- Two housings of a robot joint meet at a flat face, the datum, and are drawn together by eight M4 screws. This part must centre them on each other and clamp the output bearing's outer ring.
- Lower housing: a recess of 88 mm, 2 mm deep, round a bore of 85 mm, with a 0.3 mm chamfer where the recess's floor meets the bore. Screw heads stand 1.3 mm below its floor.
- Upper housing: a bore of 80 mm, with a 3.2 mm chamfer at the datum face.
- Bearing: outer ring 80 mm outside and 68 mm inside, with its lower face 18 mm above the datum. A shim of about 0.2 mm goes under it, chosen from the measured stack.
- The ring must be nipped by 0.03 mm when the housings meet.
- The gear's cup, 63.2 mm across, turns inside.
- Tilting moment on the bearing: 220 N m in motion.
- Greased, closed space. Quantity: 120 a year.

The housings already close with screws, so I let that movement do the clamping. The part is a sleeve that stands on the recess's floor and pushes the bearing up. It needs no screws of its own.

Its length is 19.83 mm. With the shim that makes 20.03 mm in a space of 20, which is the nip asked for. To keep the bearing's ring from lifting on one side, the clamp must press with about 4 x 220 / 0.08 = 11 kN. Over the sleeve's 951 mm² that is 12 MPa. On the recess's narrow floor only about 210 mm² bear, which makes 52 MPa; 6061 takes that too. It is turned from tube.

The foot is 87.97 mm across and fits the recess; the body is 79.97 mm and fits the bore. Both have 0.03 mm of play, so they centre the housings. A sloped haunch of 3 mm stiffens the corner between them and lies in the upper housing's chamfer. The bore of 72 mm clears the cup by 4.4 mm all round and touches only the bearing's outer ring.

CAD program (CadQuery, mm):

```python
"""Clamp ring 25. Centres the two housings on each other, and clamps the roller bearing's outer ring as their flanges are drawn together.
The datum, where the housings meet, lies at z = -13."""

import cadquery as cq

SEAT = -17
JOINT_FLANGE = 4
HAUNCH = 3
FITTED_SHIM, PRELOAD = 0.2, 0.03  # each ring of a roller bearing has a shim, chosen from the measured stack, so that its clamp meets it before it seats: the outer one this far, the inner one by its joint's nip at most
SLIP = 0.03
GEAR_D = 85
ROLLER_D, ROLLER_WIDTH = 80, 13
ROLLER_TOP = 18

roller_foot = ROLLER_TOP - ROLLER_WIDTH
bore = ROLLER_D / 2 - 4
r, pilot = (ROLLER_D - SLIP) / 2, (GEAR_D + 3 - SLIP) / 2
face, top = SEAT + JOINT_FLANGE, roller_foot + PRELOAD - FITTED_SHIM

profile = [
    (bore, face - 2 + 0.3),
    (bore + 0.3, face - 2),
    (pilot - 0.4, face - 2),
    (pilot, face - 2 + 0.4),
    (pilot, face - 0.1),
    (r + HAUNCH, face - 0.1),
    (r, face - 0.1 + HAUNCH),
    (r, top - 0.5),
    (r - 0.5, top),
    (bore + 0.3, top),
    (bore, top - 0.3),
]

result = cq.Workplane("XZ").polyline(profile).close().revolve(360, (0, 0, 0), (0, 1, 0))
```
